Each wheel of a small machine is held on its shaft from the outside by this part. Take the wheel's outer face as datum. The 17 mm shaft ends 1 mm below it and has an M6 thread in its end.

On three wheels of each machine the face is a flat aluminium boss, about 42 across, with a bore of 17, a 0.5 chamfer and a keyway 5 wide that reaches 10.8 from the centre. On the fourth it is a ball bearing, 17 x 35, flush with the face. Its inner ring must be clamped, while its outer ring and the hub around it turn freely.

One version for all four wheels, please: 800 a year. It is in plain view and gets knocked by feet and door frames. Expect about 5 kN of clamping force.

The fourth wheel decides the shape. A flat disc would rub on the bearing's outer ring, so the cap touches only with a boss of 22 diameter, 1 mm high. That bears on the inner ring, and the 36 mm disc stands 1 mm clear of everything that turns, while covering the bearing.

On the keyed wheels the same boss presses on the hub from 18 to 22 mm, less the keyway: 5,000 N over 116 mm² is 43 MPa, which the aluminium takes. The shaft's end lies 1 mm deeper, so the clamping force goes into the wheel and never into the shaft's end.

It is a plain round part, turned from free-cutting steel bar, parted off and faced. It is 5 thick in all, with a 6.6 hole for the M6 screw and a 1.5 chamfer on the exposed edge. Blackening finishes it.

The part in CadQuery (millimetres):

```python
"""Wheel cap."""

import cadquery as cq

CLEARANCE = {3: 3.4, 4: 4.5, 5: 5.5, 6: 6.6, 8: 9}
CHASSIS_T = 3
WHEEL_GAP = 10
CAP_D, CAP_T, CAP_BOSS = 36, 5, 1
HOUSING_LIP = 3
SPACER = (17.2, 22, WHEEL_GAP + CHASSIS_T + HOUSING_LIP)

CAP_PROFILE = [(CAP_D / 2 - 1.5, CAP_T), (CAP_D / 2, CAP_T - 1.5), (CAP_D / 2, CAP_BOSS), (SPACER[1] / 2, CAP_BOSS), (SPACER[1] / 2, 0)]

result = (
    cq.Workplane("XZ")
    .polyline([(CLEARANCE[6] / 2, 0), (CLEARANCE[6] / 2, CAP_T), *CAP_PROFILE])
    .close()
    .revolve(360, (0, 0, 0), (0, 1, 0))
)
```
